- Yearly need: 30,000, one for each toy car.
- Job: right-hand arm that sweeps a 60 mm, 5 g ball off the floor into a barrel, together with a left-hand arm. Reach about 80 mm from the hinge.
- Left arm: hinged 101 mm away and closing at the same time, so the two cross. It spans heights of 29 to 50 mm at 25 mm from its own hinge, 33 to 46 at 50 mm, and 37 to 44 at its tip, 80.5 mm out. It must not be touched.
- Travel: from 62 degrees outward to 86.5 degrees inward of straight ahead.
- Drive spindle: 5.3 mm round, flats 4.2 mm apart, heights 38.8 to 48 mm, ST2.2 hole in its end.
- Bearing round the hinge: 7.8 mm bore, top at 41 mm. Its housing reaches 12 mm from the hinge where the arm sweeps, at heights of 21.5 to 41 mm.
- Clutch spring: 7.4 mm outside, round the spindle. It pushes up on the arm's lower end, at 38.8 mm, with 14 N, and with 15 N as the clutch slips.
- Load: 0.09 N m at most, possibly all at one point of the tip.
- All heights are from the floor; dry indoor use.

Since the left arm needs a way through, I split this one into two prongs, centred 25.4 and 55.4 mm above the floor at their tips. The opening starts 24.5 mm from the hinge at 10.6 mm high and widens to 24.6 mm. That follows the other arm's taper with about 1 mm to spare. A ball on the floor has its middle 30 mm up, so only the lower prong touches it, near that height; the upper one stays at least 4 mm clear until the ball rises into the barrel.

ABS, moulded flat, gives a 2.7 mm blade, with two slides for the knuckle. If one prong takes the whole 1.1 N at its tip, its root, about 8.4 mm high, sees roughly 6 MPa. A rim 1.2 mm wide and 0.6 mm high runs round the inboard face and stiffens the prongs further.

At the hinge, a flatted socket takes the spindle's torque and a sunk screw holds the arm down. The 7.6 mm journal below runs in the bearing. The blade thickens by up to 1.8 mm toward the knuckle.

CAD program (CadQuery, mm):

```python
"""Fork."""

import math
import cadquery as cq

RIB_DRAFT = 0.6
RIB = 1.2
PLAY = 0.2  # of moulded running fits, on the diameter
SMALL_CLEAR = 2.4
SMALL_SINK = 4.7
ARM_OPEN = 22
SPINDLE_Z = (16.5, 48)
SPINDLE_TOP = 5.5
SPINDLE_FLATS = 4.2
LEVER_AT = 150
JOURNAL_D = 7.6
JOURNAL_Z = 38.8
KNUCKLE_D, KNUCKLE_Z, BLADE, HAUNCH, HAUNCH_L, RIM_H = 7.8, (41.3, 53.2), (1.4, 4.1), 1.8, 16, 0.6
ARM_L, ARM_ROOT, ARM_MID, ARM_EDGE_R = 80.5, 12.8, 40.4, 0.5
PRONG_APART, PRONG_R, FORK_NOTCH, FORK_NOTCH_H = 30, 2.7, 24.5, 10.6
NOTCH_R = 3


def tan(degrees):
    return math.tan(math.radians(degrees))


def along_y(y):
    """Sketch in z and x, extrude toward +y."""
    return cq.Workplane("ZX", origin=(0, y, 0))


def boss(y0, y1, d):
    """Round boss of diameter d at y0, which narrows toward y1."""
    h = abs(y1 - y0)
    return cq.Workplane(
        obj=cq.Solid.makeCone(d / 2, d / 2 - h * tan(RIB_DRAFT), h, cq.Vector(0, y0, 0), cq.Vector(0, y1 - y0, 0))
    )


KNUCKLE_SEAT = SPINDLE_Z[1] + 2
ARM_TOP, ARM_LOW = KNUCKLE_Z[1], 2 * ARM_MID - KNUCKLE_Z[1]

ARM_HEEL = [(ARM_ROOT, ARM_LOW), (ARM_ROOT, KNUCKLE_Z[0]), (-KNUCKLE_D / 2, KNUCKLE_Z[0]), (-KNUCKLE_D / 2, ARM_TOP)]

tip = ARM_L - PRONG_R
inner = PRONG_APART / 2 - PRONG_R


def blade():
    """Outline of the fork; x runs along the arm and y up."""
    low, high = ARM_MID - PRONG_APART / 2, ARM_MID + PRONG_APART / 2
    half = FORK_NOTCH_H / 2
    # the notch's rounded corners start and end this far from the sharp ones
    slope = math.atan2(inner - half, tip - FORK_NOTCH)
    t = NOTCH_R * math.tan((math.pi / 2 - slope) / 2)
    dx, dy = t * math.cos(slope), t * math.sin(slope)
    return (
        cq.Workplane("XY", origin=(0, 0, BLADE[0]))
        .moveTo(*ARM_HEEL[0])
        .lineTo(tip, low - PRONG_R)
        .threePointArc((ARM_L, low), (tip, low + PRONG_R))
        .lineTo(FORK_NOTCH + dx, ARM_MID - half - dy)
        .tangentArcPoint((FORK_NOTCH, ARM_MID - half + t), relative=False)
        .lineTo(FORK_NOTCH, ARM_MID + half - t)
        .tangentArcPoint((FORK_NOTCH + dx, ARM_MID + half + dy), relative=False)
        .lineTo(tip, high - PRONG_R)
        .threePointArc((ARM_L, high), (tip, high + PRONG_R))
        .lineTo(*ARM_HEEL[3])
        .lineTo(*ARM_HEEL[2])
        .lineTo(*ARM_HEEL[1])
        .close()
    )


# the blade lies outboard of the knuckle and thickens toward it
plate = blade().extrude(BLADE[1] - BLADE[0]).faces(">Z").edges().chamfer(ARM_EDGE_R)

# the fork's rim
rim = (
    blade()
    .extrude(-RIM_H)
    .cut(blade().offset2D(-RIB).extrude(-RIM_H))
    .cut(cq.Workplane("XY", origin=(-KNUCKLE_D, 0, 0)).box(KNUCKLE_D, ARM_TOP, BLADE[0], centered=False))
)

r = KNUCKLE_D / 2
length = KNUCKLE_Z[1] - KNUCKLE_Z[0]
knuckle = (
    along_y(KNUCKLE_Z[0])
    .circle(r)
    .extrude(length)
    .union(along_y(KNUCKLE_Z[0]).center(BLADE[0] / 2, 0).rect(BLADE[0], KNUCKLE_D).extrude(length))
    .union(
        along_y(KNUCKLE_Z[0])
        .polyline([(BLADE[0], 0), (BLADE[0] - HAUNCH, 0), (BLADE[0] - HAUNCH, r), (BLADE[0], HAUNCH_L)])
        .close()
        .extrude(length)
    )
)
journal = along_y(JOURNAL_Z).circle(JOURNAL_D / 2).extrude(KNUCKLE_Z[0] - JOURNAL_Z)

socket = boss(JOURNAL_Z, SPINDLE_Z[1], SPINDLE_TOP - PLAY / 2).intersect(
    along_y(JOURNAL_Z)
    .rect(SPINDLE_TOP + 1, SPINDLE_FLATS + PLAY / 2)
    .extrude(SPINDLE_Z[1] - JOURNAL_Z, taper=RIB_DRAFT)
    .rotate((0, 0, 0), (0, 1, 0), 90 + LEVER_AT - 180 + ARM_OPEN)
)

result = (
    plate.union(rim)
    .union(knuckle)
    .union(journal)
    .cut(socket)
    .cut(along_y(KNUCKLE_Z[0]).circle(SMALL_CLEAR / 2).extrude(length))
    .cut(boss(KNUCKLE_Z[1] + 1, KNUCKLE_SEAT, SMALL_SINK))
)
```
